Behind the lift column of a rail-mounted robot run two level bars, one above the other. Two upright posts carry them, one at each end; please design the post.

Heights are from the deck. The post stands on the top face, level with the deck, of a 30 mm slotted beam with an 8.2 mm slot along its middle. A 6 mm hole passes up through the beam right under the post. The bars are 30 mm square, with their middles at 95 and 235 mm. Each bar butts squarely against the post's face and has an M8 thread in the middle of its end.

Someone may lean on the upper bar with 100 N, square to it, which the two posts share. The air is damp. Bars must come off with a hexagon key. We need 20 posts a year.

Half of the 100 N at 235 mm bends the foot with 50 x 235 = 11.8 N m. A 30 x 30 slotted aluminium profile has a section modulus of about 1,900 mm³, so the stress is about 6 MPa. The section is chosen for its slots, which take the bars' screw heads without any machining, and its black anodising suits damp air.

The post is sawn to 310 mm, which leaves 60 mm above the upper bar. Only the foot is tapped, M8 and 18 mm deep in the profile's core. That screw's head lies in the beam's slot and is tightened through the beam's hole.

Two 6 mm holes run right through the post at 95 and 235 mm, in line with the bars. Each lets a 5 mm key reach the M8 screw whose head sits in the slot behind the bar. Without them those heads couldn't be turned.

The part in build123d (millimetres):

```python
"""Short post."""

import functools
from build123d import *

PROFILE, PROFILE_R, CORE = 30, 2, 6.8
SLOT, LIP, SLOT_WIDE, SLOT_KNEE, SLOT_DEEP = 8.2, 2.1, 16.5, 5.3, 9
HALF, CORNER_HOLE, CORNER_HOLE_AT = PROFILE / 2, 4.2, 11.6
END_THREAD = 18  # M8 in the core
KEY_HOLE = 6  # a hexagon key reaches the screws in the slots through these
RAIL_X, RAIL_TOP, RAIL_START = 297, 100, -704
FRONT_RAIL, REAR_RAIL = 1000, 1200
RAIL_JOINT = RAIL_START + FRONT_RAIL
TIE = 700
FRONT_FEET_Y, REAR_FEET_Y = (-630, -230), (355, 980, 1420)
STEM_HOLE, STEM_ROOM = 8.5, 23  # holes in the robot's rails; the post has none
CART_W, CART_H, FRONT, REAR = 520, 130, -410, 470
TYRE_D = 114.4
TYRE_SQUASH = 0.2
AXLE_Z = RAIL_TOP + TYRE_D / 2 - TYRE_SQUASH
DECK = AXLE_Z + CART_H / 2
CROSS_BEAM, UPRIGHT = CART_W - 2 * PROFILE, CART_H - 2 * PROFILE
BAY_Y = 115
FRAMES_Y = (FRONT + HALF, -BAY_Y, BAY_Y, REAR - HALF)
AXLES_Y = (FRONT + 105, REAR - 105)
HOOD_SCREW = 55
POST_X, TALL_POST, SHORT_POST = 103, 409, 310
RUNGS_Z = (317, 457)
CAMERA_Z = 383
CAMERA_BAR = 157
CLEAR = {1.6: 1.8, 2: 2.4, 3: 3.4, 4: 4.5, 5: 5.5, 6: 6.6, 8: 9}
UP = (0, 0, 1)
DOWN = (0, 0, -1)
PX = (1, 0, 0)
PY = (0, 1, 0)
ON = (Align.CENTER, Align.CENTER, Align.MIN)
CUT = Mode.SUBTRACT


def at(origin, z=UP, x=None):
    """A place whose z axis points along z."""
    return Plane(origin=origin, z_dir=z, x_dir=x or (PY if abs(tuple(z)[0]) > 0.999 else Vector(PX) - Vector(z).normalized() * Vector(z).normalized().X)).location


def corners(x, y):
    return [(a * x, b * y) for a in (-1, 1) for b in (-1, 1)]


def rod(d, z0, z1, mode=Mode.ADD):
    with Locations((0, 0, z0)):
        Cylinder(d / 2, z1 - z0, align=ON, mode=mode)


def bore(d, depth):
    rod(d, -depth, 0, CUT)


@functools.cache
def profile_section(sides=(0, 90, 180, 270)):
    floor = SLOT_WIDE / 2 - SLOT_DEEP + SLOT_KNEE
    flank = [(HALF + 1, SLOT / 2), (HALF - LIP, SLOT / 2), (HALF - LIP, SLOT_WIDE / 2), (HALF - SLOT_KNEE, SLOT_WIDE / 2), (HALF - SLOT_DEEP, floor)]
    with BuildSketch() as section:
        RectangleRounded(PROFILE, PROFILE, PROFILE_R)
        Circle(CORE / 2, mode=CUT)
        with Locations(*corners(CORNER_HOLE_AT, CORNER_HOLE_AT)):
            Circle(CORNER_HOLE / 2, mode=CUT)
        with Locations(*[Rot(0, 0, a) for a in sides]):
            Polygon(*flank, *[(x, -y) for x, y in flank[::-1]], align=None, mode=CUT)
    return section.sketch


BEAM_HOLES = [(y - FRONT, way, KEY_HOLE) for y in FRAMES_Y for way in (PX, PY)] + [(y - FRONT, PY, KEY_HOLE) for y in AXLES_Y]
LENGTHS = {
    "front_rail": (FRONT_RAIL, 0, []),
    "rear_rail": (REAR_RAIL, 0, []),
    "tie": (TIE, 0, [(TIE / 2 + s * RAIL_X, PY, CLEAR[5]) for s in (-1, 1)]),
    "low_beam": (REAR - FRONT, 0, BEAM_HOLES),
    "top_beam": (REAR - FRONT, 0, BEAM_HOLES + [(y + s * HOOD_SCREW - FRONT, PX, CLEAR[4]) for y in AXLES_Y for s in (-1, 1)]),
    "cross_beam": (CROSS_BEAM, 2, []),
    "post_beam": (CROSS_BEAM, 2, [(CROSS_BEAM / 2 + s * POST_X, PY, KEY_HOLE) for s in (-1, 1)]),
    "upright": (UPRIGHT, 2, []),
    "tall_post": (TALL_POST, 1, [(CAMERA_Z - DECK, PY, KEY_HOLE)]),
    "short_post": (SHORT_POST, 1, [(z - DECK, PY, KEY_HOLE) for z in RUNGS_Z]),
    "rung": (2 * BAY_Y - PROFILE, 2, []),
    "camera_bar": (CAMERA_BAR, 1, []),
}
STEMS = {"front_rail": [y - RAIL_START for y in FRONT_FEET_Y], "rear_rail": [y - RAIL_JOINT for y in REAR_FEET_Y]}
name = "short_post"
sides = (0, 90, 180, 270)

length, ends, holes = LENGTHS[name]
with BuildPart() as part:
    extrude(profile_section(sides), length)
    for end in [at((0, 0, 0), DOWN), at((0, 0, length))][:ends]:
        with Locations(end):
            bore(8, END_THREAD)
    for z, way, d in holes:
        with Locations(at(Vector(0, 0, z) + Vector(way) * HALF, way)):
            bore(d, PROFILE)
    for z in STEMS.get(name, []):
        with Locations(at((0, HALF, z), PY)):
            bore(STEM_HOLE, STEM_ROOM)

result = part.part
```
